Under the loose floor of an anaerobic chamber, gas flows from the rear to the front. Design the tray that holds two sachets in that stream: palladium catalyst, 280 x 80 x 18 mm, and activated carbon, 280 x 80 x 14 mm. Both lie with their long sides across the flow. Together they weigh 0.45 kg.

The tray stands on four ceramic feet, 12 mm in diameter and 15 mm high, with M4 threads. Their centres are 250 mm apart across the flow and 150 mm along it. The space under the floor is 54 mm high, feet included, and floor posts leave 375 mm from front to rear.

The catalyst can reach 120 °C in moist gas, and the chamber's bottom is acrylic. Users lift the tray out and sterilise it in a steam autoclave. We need 100 a year.

Heat and the autoclave rule out acrylic here, so the tray is 1 mm stainless steel 304, laser-cut and folded up on four sides. The corners stay open, which needs no welding.

It measures 300 x 200 x 25 mm. The sachets lie side by side with about 28 mm between them, and the taller one ends 6 mm below the rim, so neither slides out when the tray is carried. On its feet the tray reaches 40 mm, which leaves 14 mm under the floor.

Plain sides would shield the sachets from the gas. Both long sides therefore have six slots, 36 x 10 mm, with 9 mm of steel between them. They start 10 mm above the underside, clear of the 1.5 mm radius bend.

Four 4 mm holes at 250 x 150 mm take clinched studs for the feet, which keep the hot steel 15 mm off the acrylic. The studs must be of precipitation-hardened stainless steel, made for stainless sheet: common ones of 300-series steel are too soft to clinch into 304.

The part in FreeCAD (millimetres):

```python
"""Catalyst tray."""

import FreeCAD as App
import Part
from FreeCAD import Vector

SIDES = -1, 1
M4 = 4
TRAY = (300, 200, 25)
TRAY_T = 1
TRAY_R = 1.5
TRAY_FEET = [(s * 125, t * 75) for s in SIDES for t in SIDES]


def holes(shape, places, d, depth):
    return shape.cut([Part.makeCylinder(d / 2, depth, Vector(x, y, -depth / 2)) for x, y in places])


def slot(x, z, length, width, depth):
    """A slot cutter along x, reaching depth to each side of the XZ plane."""
    r = width / 2
    c = length / 2 - r
    a, b = Vector(x - c, -depth, z - r), Vector(x + c, -depth, z - r)
    d, e = Vector(x + c, -depth, z + r), Vector(x - c, -depth, z + r)
    outline = Part.Wire([
        Part.LineSegment(a, b).toShape(),
        Part.Arc(b, Vector(x + c + r, -depth, z), d).toShape(),
        Part.LineSegment(d, e).toShape(),
        Part.Arc(e, Vector(x - c - r, -depth, z), a).toShape(),
    ])
    return Part.Face(outline).extrude(Vector(0, 2 * depth, 0))


def square_pan(w, y0, y1, depth, t, r):
    """A folded pan with open corners and a flange on each edge; w, y0 and y1 give its outside."""
    x = w / 2 - t - r
    y0, y1 = y0 + t + r, y1 - t - r
    points = [Vector(-x, y0, 0), Vector(x, y0, 0), Vector(x, y1, 0), Vector(-x, y1, 0)]
    overhang = r - 0.3  # each flange ends 0.3 short of its neighbour

    floor = Part.makeBox(2 * x, y1 - y0, t, points[0])
    folds = []
    for k, start in enumerate(points):
        length = start.distanceToPoint(points[(k + 1) % 4])
        # drawn with the edge along x and the outside towards -y
        section = Part.Face(Part.makePolygon([
            Vector(0, 0, 0), Vector(length, 0, 0), Vector(length, 0, t), Vector(0, 0, t), Vector(0, 0, 0)]))
        bend = section.revolve(Vector(0, 0, t + r), Vector(-1, 0, 0), 90)
        flange = Part.makeBox(length + 2 * overhang, t, depth - t - r, Vector(-overhang, -t - r, t + r))
        hinge = App.Placement(start, App.Rotation(Vector(0, 0, 1), 90 * k))
        folds += [part.transformed(hinge.toMatrix()) for part in (bend, flange)]
    return floor.multiFuse(folds).removeSplitter()


tray = square_pan(TRAY[0], -TRAY[1] / 2, TRAY[1] / 2, TRAY[2], TRAY_T, TRAY_R)
tray = tray.cut([slot(45 * (i - 2.5), 15, 36, 10, TRAY[1]) for i in range(6)])  # the gas sweeps through
tray = holes(tray, TRAY_FEET, M4, 4 * TRAY_T)

result = tray
Part.show(result)
```
